This piece carries the first-axis reducer of a robot arm on a load plate, under 3000 N m of tilt in an emergency stop and 1225 N m of peak torque; 400 are needed a year. From the axis and the plate's face, the plate has M16 threads at (±112, ±112) and 8 mm dowels at (80, 124) and (−70, −124), while the reducer's fixed face, 140 mm across with six M12 threads on a 104 mm circle, the first at 30° from +x, and an 8 mm pin at (52, 0), sits 177 mm up, and its 222 mm turning flange starts at 231 mm. Cables of 18, 12 and 6 mm enter from the rear (−x) and rise through a 56 mm tube, whose 80 mm flange seats from below at 153 mm with four M4 screws on a 69 mm circle, the first at 45°; a 20 mm stop pin stands 141 mm behind the axis, its free length starting 227 mm up, an electronics box hangs 140 mm behind the axis and 135 mm up on two M5 screws 64 mm apart, and the reducer's oil must drain.

The tilt asks for a stiff ring, and the cables ask for a hollow one. Sand-cast grey iron gives both, with cores for the room and the rear opening. The body is a cone, 240 mm across at the foot and 204 at the top, with walls about 27 mm thick. At its narrow upper end 3000 N m gives only about 5 MPa, so stiffness is ample.

The foot is 280 mm square and 27 mm thick. When the arm tips across a corner, one M16 screw sees 3000 / 0.317 = 9.5 kN. The M12 screws go up into the reducer from inside the room, through 24 mm of deck. Cables enter by a 50 mm hole.

At peak torque the stop pin takes 1225 / 0.141 = 8.7 kN. A cast horn behind the deck holds it 40 mm deep, two diameters. The horn starts 114 mm behind the axis, so it stays 3 mm outside the turning flange. It hangs 30 mm out past the block below it, so the rear opening's core must also form the space under it. A pad at the rear takes the electronics box, and a drilled way from the reducer's face leads oil to a plug in the side.

CAD program (build123d, mm):

```python
"""J1 base, the piece under the first axis. That axis is z, counted from the floor: the load plate's face is z = 219. The rear is -x."""

import math
from dataclasses import dataclass
from build123d import *

TOP = Location()
SIDE = Plane.XZ.location
END = Plane.YZ.location
CORD = 1.5
LEAD_IN, DRAFT = 0.5, 1.2  # chamfer of a pilot, least draft in degrees
METRIC = {3: (0.5, 3.4, 6, 5.5, 2.5), 4: (0.7, 4.5, 8, 7, 3), 5: (0.8, 5.5, 10, 8.5, 4), 6: (1, 6.6, 11, 10, 5),
          8: (1.25, 9, 15, 13, 6), 10: (1.5, 11, 18, 16, 8), 12: (1.75, 13.5, 20, 18, 10), 16: (2, 17.5, 26, 24, 14)}
OIL_PLUG = (10, 8)


def polar(radius, angle, about=(0, 0)):
    return about[0] + radius * math.cos(math.radians(angle)), about[1] + radius * math.sin(math.radians(angle))


def circle_of(count, radius, start=0):
    return [polar(radius, start + 360 * k / count) for k in range(count)]


def four(u, v):
    return [(u, v), (-u, v), (-u, -v), (u, -v)]


def up(level):
    return Pos(0, 0, level)


def outline(corners, at=TOP):
    """A face with the corners (u, v) or (u, v, radius)."""
    spots, edges, runs = [Vector(c[0], c[1]) for c in corners], [], []
    for k, corner in enumerate(corners):
        here, radius = spots[k], corner[2] if len(corner) > 2 else 0
        back, on = (spots[k - 1] - here).normalized(), (spots[(k + 1) % len(spots)] - here).normalized()
        half = math.radians(back.get_angle(on)) / 2
        reach = radius / math.tan(half)
        runs.append((here + back * reach, here + on * reach, radius and here + (back + on).normalized() * (radius / math.sin(half) - radius)))
    for (_, last, _), (start, end, crown) in zip(runs[-1:] + runs, runs):
        edges.append(Edge.make_line(last, start))
        if crown != 0:
            edges.append(Edge.make_three_point_arc(start, crown, end))
    face = Face(Wire(edges))
    return at * (face if face.normal_at().Z > 0 else -face)


def pad(u0, u1, v0, v1, radius=0, at=TOP):
    return outline([(u0, v0, radius), (u1, v0, radius), (u1, v1, radius), (u0, v1, radius)], at)


def disc(d, at=TOP, about=(0, 0)):
    return at * Pos(*about) * Face(Wire.make_circle(d / 2))


def prism(face, start, end, taper=0, mode=Mode.ADD):
    """Extrudes a face from one level above its plane to another."""
    normal = face.normal_at()
    return extrude(Pos(normal * start) * face, abs(end - start), dir=normal * math.copysign(1, end - start), taper=taper, mode=mode)


def stepped(outside, inside=(), edge=LEAD_IN):
    """Half section (radius, z) of a turned piece from steps (diameter, z0, z1), each list rising in z; outside corners are chamfered."""
    path = [(d / 2, z) for d, *ends in outside for z in ends]
    path += [(d / 2, z) for d, *ends in reversed(inside) for z in reversed(ends)] or [(0, path[-1][1]), (0, path[0][1])]
    points = []
    for a, b, c in zip(path[-1:] + path, path, path[1:] + path[:1]):
        convex = (b[0] - a[0]) * (c[1] - b[1]) - (b[1] - a[1]) * (c[0] - b[0]) > 0
        if edge and convex and b[0] and min(math.dist(a, b), math.dist(b, c)) > 2.5 * edge:
            points += [tuple(p + (q - p) * edge / math.dist(b, far) for p, q in zip(b, far)) for far in (a, c)]
        else:
            points.append(b)
    return points


def turn(section, at=TOP, mode=Mode.ADD):
    """Revolves a half section about the frame's z."""
    return revolve(outline(section, at * SIDE), Axis.Z.located(at), mode=mode)


@dataclass(frozen=True)
class Holes:
    """Like holes in one face: their mouths, the way out of the metal, and steps (diameter, depth) from the mouth inward."""
    kind: str
    mouths: list
    out: Vector
    steps: tuple
    through: bool = False
    size: float = 0
    sunk: float = 0
    pitch: float = 0

    @property
    def seats(self):
        return [Plane(mouth - self.out * self.sunk, z_dir=self.out).location for mouth in self.mouths]

    def section(self):
        points, top = [(0, 0)], 0
        for d, depth in self.steps:
            lead = {"bored": LEAD_IN, "countersunk": 0.62 * self.size - (d - self.size) / 2}.get(self.kind, 0) * (top == 0)
            points += [(d / 2 + lead, 0), (d / 2, -lead)] if lead else [(d / 2, -top)]
            points.append((d / 2, -depth))
            top = depth
        drill_point = 0 if self.through or self.kind == "bored" else d / 2 / math.tan(math.radians(70))
        return points + [(0, -top - drill_point)]

    def threads(self):
        return [{"male": False, "d": self.size, "pitch": self.pitch, "from": mouth, "to": mouth - self.out * self.steps[0][1]} for mouth in self.mouths]


def on(frame, level, way, points=((0, 0),)):
    """Mouths on the frame's face at that level, which looks up (1) or down (-1) its z."""
    return [(frame * Pos(u, v, level)).position for u, v in points], Plane(frame).z_dir * way


def clear(where, size, depth, sunk=0, spot_face=0):
    _, hole, counterbore, _, _ = METRIC[size]
    return Holes("drilled", *where, ((spot_face or counterbore, sunk),) * bool(sunk) + ((hole, depth),), True, size, sunk)


def drilled(where, d, depth, through=True):
    return Holes("drilled", *where, ((d, depth),), through)


def tapped(where, size, depth, through=False, fine=0):
    pitch = fine or METRIC[size][0]
    return Holes("tapped", *where, ((size, depth),) + ((size - pitch, depth + 3 * pitch),) * (not through), through, size, 0, pitch)


def reamed(where, d, depth, through=False):
    return Holes("reamed", *where, ((d, depth),) + ((d - 0.2, depth + 1),) * (not through), through, d)


def bored(where, *steps, through=False):
    return Holes("bored", *where, steps, through)


def o_ring_step(pilot, gap=0):
    """The first step of a pilot bore: it holds an O-ring, which the flange squeezes by a fifth."""
    return pilot + 4, 0.8 * CORD - gap


def oil_port(where, depth):
    """A thread for a taper plug, and the way from it into the gear room."""
    return [tapped(where, OIL_PLUG[0], OIL_PLUG[1] + 1, fine=1), drilled(where, 6, depth, False)]


def cut(*groups):
    for holes in groups:
        cutter = Solid.revolve(outline(holes.section(), SIDE), 360, Axis.Z)
        add([Plane(mouth, z_dir=holes.out).location * cutter for mouth in holes.mouths], mode=Mode.SUBTRACT, clean=False)


PIN_GRIP = 0.02


@dataclass(frozen=True)
class Stop:
    """An unhardened pull dowel, pressed that deep into a cast boss; a cast lug of the other link meets its end. It bears the drive's peak torque. In a crash it bends before a casting breaks, and is renewed."""
    d: float
    length: float
    depth: float
    reach: float = 11  # of its end along the lug

    @property
    def lever(self):
        """From the boss to the lug."""
        return self.length - self.depth - self.reach

    def holes(self, where):
        return reamed(where, self.d, self.depth)

    def pin(self):
        with BuildPart() as pin:
            turn(stepped([(self.d + PIN_GRIP, 0, self.length)], edge=1))
            cut(drilled(on(TOP, self.length, 1), 8.5, 16, False))
        return up(-self.depth) * pin.part


@dataclass(frozen=True)
class Reducer:
    """A cycloidal reducer with its own main bearings and seal; the carrier's face is z = 0. The castings on its two sides close its gear room. Usual catalogue sizes"""
    name: str
    ratio: int
    carrier: float
    body: float
    flange: float
    flange_levels: tuple
    length: float
    hollow: float
    carrier_screws: tuple  # count, radius, first angle, size
    case_screws: tuple
    case_pin_angle: float
    grams: tuple  # carrier, case, input

    @property
    def carrier_bolts(self):
        return circle_of(*self.carrier_screws[:3])

    @property
    def case_bolts(self):
        return circle_of(*self.case_screws[:3])

    @property
    def carrier_pin(self):
        return [polar(self.carrier_screws[1], self.carrier_screws[2] - 180 / self.carrier_screws[0])]

    @property
    def case_pin(self):
        return [polar(self.case_screws[1], self.case_pin_angle)]

    @property
    def carrier_holes(self):
        return tapped(on(TOP, 0, -1, self.carrier_bolts), self.carrier_screws[3], 2 * self.carrier_screws[3])

    @property
    def o_rings(self):
        """Bore and level of the O-rings in the carrier's and the case's face."""
        return (2 * self.carrier_screws[1] - 2 * self.carrier_screws[3] + 2, O_RING * 0.28), (self.body + 2, self.flange_levels[1] - O_RING * 0.28)

    @property
    def flange_thickness(self):
        return self.flange_levels[1] - self.flange_levels[0]


PIN, PIN_LENGTH, O_RING = 8, 16, 2  # the dowels that clock each flange, and the cord that seals it
J1_REDUCER = Reducer("hollow cycloidal reducer size 50C, 32:1, 490 N m", 32, 140, 180, 222, (54, 74), 78, 76, (6, 52, 30, 12), (8, 102, 1, 10), 23.5, (7600, 6300, 1100))
BRIM_LEVELS = (78, 112)
SENSOR_Z = BRIM_LEVELS[1]
SENSOR_LEVELS = (32, 56, 68, 72)
TOP_PLATE_Z = SENSOR_Z + SENSOR_LEVELS[2]
TOP_PLATE_THICKNESS = 39
BASE_BOLTS = four(112, 112)
BASE_PINS = [(80, 124), (-70, -124)]
J1_BASE_Z, J1_FOOT, J1_FOOT_TOP, J1_DECK = TOP_PLATE_Z + TOP_PLATE_THICKNESS, 280, 246, (372, 400)
J1_CONE, J1_WALL, REAR_BLOCK = (120, 102), 26, 100
J1_FACE = J1_DECK[1] - 4
TUBE = (50, 56)
TUBE_BOLTS, CABLE_PORT = circle_of(4, 34.5, 45), (50, 276)
J1_STOP, J1_STOP_RADIUS, J1_HORN = Stop(20, 75, 40), 141, (-166, -114, 40, 446)  # the horn's ends, half width and top
J1_DRAIN = (60, 385, 34, 104.5)  # angle, level, inner and outer radius
BOX_Z, BOX_X = 354, -J1_FOOT / 2
BOX_AT = Pos(BOX_X, 0, BOX_Z) * Plane((0, 0, 0), (0, -1, 0), (-1, 0, 0)).location
BOX_BOLTS = [(-32, 0), (32, 0)]
J1_BASE_HOLES = {
    "top": [bored(on(TOP, J1_DECK[1], 1), (J1_REDUCER.carrier, J1_DECK[1] - J1_FACE), (TUBE[1], J1_DECK[1] - J1_DECK[0]), through=True),
            reamed(on(TOP, J1_FACE, 1, J1_REDUCER.carrier_pin), PIN, PIN_LENGTH / 2 + 1),
            drilled(on(TOP, J1_FACE, 1, [polar(J1_DRAIN[2], J1_DRAIN[0])]), 6, J1_FACE - J1_DRAIN[1] + 4, False)],
    "horn": [J1_STOP.holes(on(TOP, J1_HORN[3], 1, [(-J1_STOP_RADIUS, 0)]))],
    "tube": [bored(on(TOP, J1_DECK[0], -1), o_ring_step(TUBE[1]))],
    "drain": oil_port(on(Rot(0, 0, J1_DRAIN[0]) * END, J1_DRAIN[3], 1, [(0, J1_DRAIN[1])]), J1_DRAIN[3] - J1_DRAIN[2] - 1),
    "foot": [clear(on(TOP, J1_FOOT_TOP, 1, BASE_BOLTS), 16, J1_FOOT_TOP - J1_BASE_Z, 2, 30)],
    "under": [reamed(on(TOP, J1_BASE_Z, -1, BASE_PINS), PIN, PIN_LENGTH / 2 + 1),
              clear(on(TOP, J1_DECK[0], -1, J1_REDUCER.carrier_bolts), 12, J1_FACE - J1_DECK[0]), tapped(on(TOP, J1_DECK[0], -1, TUBE_BOLTS), 4, 9)],
    "rear": [tapped(on(BOX_AT, 0, 1, BOX_BOLTS), 5, 10)]}


def j1_base_room(stock=0):
    low, high = (r - J1_WALL for r in J1_CONE)
    roof, ring = J1_DECK[0] - stock, high - 9
    return [(0, J1_BASE_Z - 20), (low + 3, J1_BASE_Z - 20), (high + 2, J1_DECK[0] + 4, 4), (ring, J1_DECK[0] + 4), (ring - 3, J1_DECK[0]), *[(ring - 3, roof)] * bool(stock), (0, roof)]


def j1_horn_outline():
    return pad(*J1_HORN[:2], -J1_HORN[2], J1_HORN[2], 12)


def j1_base_casting(stock=0):
    half, top = J1_FOOT / 2, J1_DECK[1] + stock
    with BuildPart() as base:
        prism(pad(-half, half, -half, half, 28), J1_FOOT_TOP, J1_BASE_Z - stock, taper=DRAFT)
        turn([(0, J1_FOOT_TOP - 4), (J1_CONE[0] + 12, J1_FOOT_TOP - 4), (J1_CONE[0] + 12, J1_FOOT_TOP), (J1_CONE[0], J1_FOOT_TOP, 10), (J1_CONE[1], top), (0, top)])
        prism(pad(0.5 - half, -60, -REAR_BLOCK / 2, REAR_BLOCK / 2, 8), J1_FOOT_TOP - 1, top, taper=DRAFT)
        prism(pad(-half - stock, -100, -REAR_BLOCK / 2 + 8, REAR_BLOCK / 2 - 8), BOX_Z - 15, BOX_Z + 15)
        prism(j1_horn_outline(), J1_DECK[1], J1_HORN[3] + stock, taper=DRAFT)
        turn(j1_base_room(stock), mode=Mode.SUBTRACT)
        prism(disc(CABLE_PORT[0], END, (0, CABLE_PORT[1])), -60, -half - 10, mode=Mode.SUBTRACT)
        prism(disc(TUBE[1] - 8), J1_DECK[0] - 10, top, mode=Mode.SUBTRACT)
    return base.part


with BuildPart() as base:
    add(j1_base_casting())
    cut(*sum(J1_BASE_HOLES.values(), []))

result = base.part
```
